A tool changer locks by pushing six balls outward under a 45° ring in the tool. This piece, driven forward by an air piston, pushes them. Heights z count from the coupling face.

- Balls: 14.288 mm, centres at z 11. With the piece drawn back they must be free to come in to radius 30.8. At 14.5 mm of stroke they clamp at radius 34.55. Full stroke is 17 mm, and nothing may then pass z 23.
- It slides in a 56.5 mm bore, closed at z −12.5, which must breathe.
- It is fitted from the front, past balls held at radius 35.5.
- The piston's stem ends at z −7 when drawn back, in a 16.92 mm pilot with an M8 thread.
- Thrust is 1.96 to 3.42 kN. In an emergency stop the balls press inward with up to 8.8 kN in all, and must not drive it back.
- Without air, a 100 kg tool must stay on, though it may sag a little.
- 500 a year.

The balls touch this track almost at points, so it is 100Cr6 at 62 HRC, run in grease. It is turned and drilled soft and hardened; then tapers, ridge, land, skirt and pilot are ground in one holding, which keeps them concentric.

From the front, a 49 mm face lets the balls in. A 45° nose starts them outward, and a 25° taper draws the tool up. A ridge of 54.4 mm, rounded to 2 mm, leads down to a land of 53.9 mm: without air the balls rest there, and the cam can't go back unless it lifts the tool over the ridge.

The clamping wedge is 12°. The stop drives it back with 8.8 × tan 12° = 1.87 kN, against a lowest thrust of 1.96, so it holds with only 5% to spare before friction helps; that is to be tested.

The skirt is 56.44 mm. It slides in its bore, and just passes the held-out balls, which leave 56.7 mm. A 3.5 mm hole vents the bore and takes a pin spanner. It stays 2.25 mm clear of the 17 mm pilot recess.

CAD program (CadQuery, mm):

```python
"""Cam. Here z counts from its front face, which stands at z 6 from the coupling face when drawn back."""

import math
import cadquery as cq

EDGE = 0.4
PLAY = 0.06  # the skirt's play in its bore
BOLT_HOLE = 9
GUIDE_D = 56.5
CAM_FRONT_D = 49
CAM_RECESS_D = 35.5
CAM_RECESS_H = 9
CAM_H, CAM_D = 18, GUIDE_D - PLAY  # its skirt runs in the 56.5 mm bore
CAM_NOSE_H, CAM_LIFT = 1, 25  # a 45 deg nose throws the balls out, and a flatter taper draws the tool up
CAM_RIDGE_D, CAM_RIDGE_R, CAM_REVERSE = 54.4, 2, 10  # fail-safe: behind a round ridge, a reverse taper leads down to the land
CAM_LAND_D, CAM_LAND_H, CAM_WEDGE = 53.9, 1.4, 12
CAM_VENT_D, CAM_VENT_R, CAM_VENT_ANGLE = 3.5, 12.5, 85  # takes a pin spanner, and vents the closed bore
CAM_PILOT_D = 17
CAM_PILOT_H = 5


def sin(angle):
    return math.sin(math.radians(angle))


def cos(angle):
    return math.cos(math.radians(angle))


def tan(angle):
    return math.tan(math.radians(angle))


def polar(r, angle, z=0):
    return (r * cos(angle), r * sin(angle), z)


def chamfered(corners):
    """The points of an outline whose corners are (r, z), or (r, z, chamfer)."""
    points = []
    for k, (r, z, *size) in enumerate(corners):
        for other in (corners[k - 1], corners[(k + 1) % len(corners)]) if size else ():
            part = size[0] / math.dist((r, z), other[:2])
            points.append((r + (other[0] - r) * part, z + (other[1] - z) * part))
        points += [] if size else [(r, z)]
    return points


def along_taper(start, r, angle):
    """The point at radius r of a taper that runs back from start."""
    return (r, start[1] - abs(r - start[0]) / tan(angle))


CAM_NOSE_END = (CAM_FRONT_D / 2 + CAM_NOSE_H, -CAM_NOSE_H)
CAM_APEX = along_taper(CAM_NOSE_END, CAM_RIDGE_D / 2 + CAM_RIDGE_R * (cos((CAM_LIFT - CAM_REVERSE) / 2) / cos((CAM_LIFT + CAM_REVERSE) / 2) - 1), CAM_LIFT)  # before it is rounded
CAM_LAND_START = along_taper(CAM_APEX, CAM_LAND_D / 2, CAM_REVERSE)
CAM_LAND_END = (CAM_LAND_D / 2, CAM_LAND_START[1] - CAM_LAND_H)
CAM_TRACK = [(CAM_FRONT_D / 2, 0), CAM_NOSE_END, CAM_APEX, CAM_LAND_START, CAM_LAND_END, along_taper(CAM_LAND_END, CAM_D / 2, CAM_WEDGE)]
CAM_SECTION = [
    (BOLT_HOLE / 2, -CAM_RECESS_H), (CAM_RECESS_D / 2, -CAM_RECESS_H, 0.6), (CAM_RECESS_D / 2, 0, EDGE / 2), *CAM_TRACK, (CAM_D / 2, -CAM_H, EDGE),
    (CAM_PILOT_D / 2, -CAM_H, EDGE), (CAM_PILOT_D / 2, CAM_PILOT_H - CAM_H, EDGE), (BOLT_HOLE / 2, CAM_PILOT_H - CAM_H)]

cam = (
    cq.Workplane("XZ")
    .polyline(chamfered(CAM_SECTION))
    .close()
    .revolve(360, (0, 0, 0), (0, 1, 0))
    .edges("%CIRCLE")
    .filter(lambda edge: abs(edge.Center().z - CAM_APEX[1]) < 0.01)
    .fillet(CAM_RIDGE_R)
)

result = (
    cam.copyWorkplane(cq.Workplane("XY"))
    .pushPoints([polar(CAM_VENT_R, CAM_VENT_ANGLE)])
    .hole(CAM_VENT_D)
)
```
